On top of a ceiling fan unit, each inlet needs a seat for a washable dust filter, 345 square and 10 thick, which slides off toward one open side. Take the fan's axis at the mounting face as datum. Below are M4 threads on four sides, 212 out at ±65 and ±195. The fan's round mouth, 294 across, lies in the middle under a wire guard whose screw heads stand 7 up. Three lips hold the filter on the closed sides, each with two M4 screws at ±60, 185.5 out. In use the filter sits 2 off centre, away from the open side, and must still cover its seat all round. The fan draws 1,000 m³/h through it, and people wipe it with isopropanol. Yearly number: 4,000.

I make it a square pan of 0.8 galvanised steel, punched, folded and powder coated.

Its flat top is the filter's seat. The window is 325, so a centred filter laps it by 10 on every side, and by 8 on the open side once it sits 2 off centre. Air passes the window at 0.278/0.106 = 2.6 m/s.

The pan stands 30 high. That leaves 22 between the guard's screw heads and the top, where air from the window's corners can turn toward the round mouth.

Flanges 17 wide take the 16 screws through 5 mm holes, because bends lie between the rows and add their errors. The lips' screws get pressed-in nuts, well clear of both window and bends, as 0.8 sheet takes no thread.

The model, in CadQuery:

```python
"""Prefilter holder. Its top is at z = 0, and the mounting face at z = -30, on the fan's axis."""

import math

import cadquery as cq

SHEET = 0.8
M4_PLAY_HOLE = 5  # where bends lie between the holes
SHEET_NUT_HOLE = 5.4
HOLDER, HOLDER_H, HOLDER_FLANGE = 408, 30, 17
HOLDER_SCREW_LINE, HOLDER_SCREW_PITCH = 212, 130
PREFILTER = 345
PREFILTER_RAIL = 10
WINDOW = PREFILTER - 2 * PREFILTER_RAIL
CLIP_PLAY = 2
CLIP_LINE = PREFILTER / 2 + CLIP_PLAY
CLIP_HOLES = [(-60, 11), (60, 11)]
CLIP_SIDES = (0, 90, 180)  # the filter slides off toward +X, which stays open


def turned(points, angles):
    turns = [(math.cos(math.radians(angle)), math.sin(math.radians(angle))) for angle in angles]
    return [(x * c - y * s, x * s + y * c) for c, s in turns for x, y in points]


QUARTERS = (0, 90, 180, 270)
HOLDER_SCREWS = turned([(k * HOLDER_SCREW_PITCH, HOLDER_SCREW_LINE) for k in (-1.5, -0.5, 0.5, 1.5)], QUARTERS)
CLIP_SCREWS = turned([(x, CLIP_LINE + y) for x, y in CLIP_HOLES], CLIP_SIDES)


def channel(plane, width, height, t, lip):
    """A section with its back on top and its legs down; the lips turn outward."""
    side = width / 2
    inner, outer = t, 2 * t  # bend radii
    return (
        cq.Workplane(plane)
        .moveTo(0, 0)
        .lineTo(side - outer, 0)
        .tangentArcPoint((side, -outer), relative=False)
        .lineTo(side, t + inner - height)
        .tangentArcPoint((side + inner, t - height), relative=False)
        .lineTo(side + lip, t - height)
        .lineTo(side + lip, -height)
        .lineTo(side + inner, -height)
        .tangentArcPoint((side - t, outer - height), relative=False)
        .lineTo(side - t, -outer)
        .tangentArcPoint((side - outer, -t), relative=False)
        .lineTo(0, -t)
        .mirrorY()
    )


def flat(width, t=SHEET):
    """Half of what stays flat between two bends."""
    return width / 2 - 2 * t


def tray(length, width, end, side, lip, t=SHEET):
    """A sheet with its four edges folded down."""
    ends = channel("XZ", length, end, t, lip).extrude(flat(width, t), both=True)
    sides = channel("YZ", width, side, t, lip).extrude(flat(length, t), both=True)
    return ends.union(sides)


holder = (
    tray(HOLDER, HOLDER, HOLDER_H, HOLDER_H, HOLDER_FLANGE)
    .cut(cq.Workplane("XY").box(WINDOW, WINDOW, HOLDER_H))
    .copyWorkplane(cq.Workplane("XY"))
    .pushPoints(HOLDER_SCREWS)
    .hole(M4_PLAY_HOLE)
    .pushPoints(CLIP_SCREWS)
    .hole(SHEET_NUT_HOLE)
)

result = holder
```
